In a wafer pre-aligner, a light sensor reads the wafer's rim from a small room in the top of a tower. The room is open above. We need the part that shuts it against room light and dust.

- The tower's top is 64 mm wide and 72 mm deep, its upright corners chamfered by 2.5 mm. Positions are from the middle of its front edge.
- The room is 46 mm wide and runs from 3 to 69.5 mm back. A circuit board lies 5.4 mm below the rim, and its parts need that height.
- The rim has four M2.5 taps with 6 mm of thread, 27.5 mm to either side, at 8 and 64 mm back.
- It comes off for service, is wiped with alcohol and should have no ledges where dust settles.
- It bears only handling, in a clean enclosure at 15 to 40 °C.
- We build 300 a year, with one in each.

From above, light and dust could only enter at the joint, so the lid is a flat plate that rests on the whole rim, even where that is only 2.5 mm wide. A flat underside also leaves the board its full 5.4 mm.

It is milled from 3 mm 6061-T6 and anodised. At 300 a year it needs no tooling: outline, holes and chamfers are cut in one holding.

- **Outline:** 64 x 72 mm with the tower's own 2.5 mm corners, so no ledge is left at the joint.
- **Screws:** four countersunk M2.5, whose heads lie flush for wiping. Screws 8 mm long reach 5 mm into the taps.
- **Thickness:** each countersink is (5.6 - 2.9) / 2 = 1.35 mm deep, which leaves 1.65 mm of the 3 mm under the head.
- **Top edge:** a 1 mm chamfer. Beside each countersink, 4.5 - 2.8 - 1 = 0.7 mm of flat remains.

The part in OpenSCAD (millimetres):

```openscad
// Sensor lid. z = 0 is its underside, on the rim; y = 0 lies 20 in front of the tower's front edge, and y runs to the back.

$fn = 96;

TOP_CHAMFER = 1;
HOLE = 2.9;
MOUTH = 5.6;
TOWER_W = 64;
TOWER_Y = 20;
TOWER_CHAMFER = 2.5;
TOWER_END = 92;
LID_T = 3;
LID_HOLES = [for (x = [-55 / 2, 55 / 2], y = [TOWER_Y + 8, TOWER_END - 8]) [x, y]];
eps = 0.01;

module chamfered(size, corner) {
    hull() {
        square([size.x - 2 * corner, size.y], center = true);
        square([size.x, size.y - 2 * corner], center = true);
    }
}

module outline() {
    translate([0, (TOWER_Y + TOWER_END) / 2])
        chamfered([TOWER_W, TOWER_END - TOWER_Y], TOWER_CHAMFER);
}

// Origin at the centre of the mouth, hole going down
module countersunk(hole, mouth, deep) {
    sink = (mouth - hole) / 2;
    translate([0, 0, -deep - eps])
        cylinder(d = hole, h = deep + 2 * eps);
    translate([0, 0, -sink])
        cylinder(d1 = hole, d2 = mouth + 2 * eps, h = sink + eps);
}

module lid() {
    difference() {
        hull() {
            linear_extrude(LID_T - TOP_CHAMFER)
                outline();
            linear_extrude(LID_T)
                offset(delta = -TOP_CHAMFER)
                    outline();
        }
        for (p = LID_HOLES)
            translate([p.x, p.y, LID_T])
                countersunk(HOLE, MOUTH, LID_T);
    }
}

lid();
```
